A thermal flow sensor sits in a thin closed tube that hangs in the gas stream. The tube is 3.0 mm outside and 2.5 mm inside, and open at its lower end until this part shuts it.

What it has to do:
- close the end gas-tight for good, without a seal or glue, worked from outside;
- find its own centre in the tube while it is being fixed;
- stay within the tube's 3.0 mm outside diameter and add less than 1 mm to its length;
- leave the tube free from 1.0 mm above its end, where a ceramic element 2.4 mm across begins;
- withstand 24 bar from outside, and gas at -40 to 120 °C without rusting.

We need 3,000 a year.

A plain disc would have to be held central by a fixture. This cap has a pilot instead, 2.4 mm across and 1 mm long, which drops into the 2.5 mm bore with 0.05 mm to spare each side. The pilot ends exactly where the element begins.

Outside the tube remains a disc 3.0 mm across and 0.5 mm thick. Its edge is flush with the tube's wall, so the weld runs along a visible seam and melts both edges together.

Pressure pushes with 2.4 MPa × 7.1 mm² = 17 N. Spread round the pilot through the 0.5 mm disc, that is 4.5 MPa in shear, so strength doesn't ask for more thickness.

The material is 316L, which welds cleanly and resists rust. With every surface round on one axis, the cap is turned and parted from thin bar.

CAD program (CadQuery, mm):

```python
"""Tip cap."""

import cadquery as cq

WELL_D = 3
CAP_T, CAP_PILOT, CAP_PILOT_D = 0.5, 1, 2.4

result = (
    cq.Workplane("XY")
    .circle(WELL_D / 2)
    .extrude(-CAP_T)
    .union(cq.Workplane("XY").circle(CAP_PILOT_D / 2).extrude(CAP_PILOT))
)
```
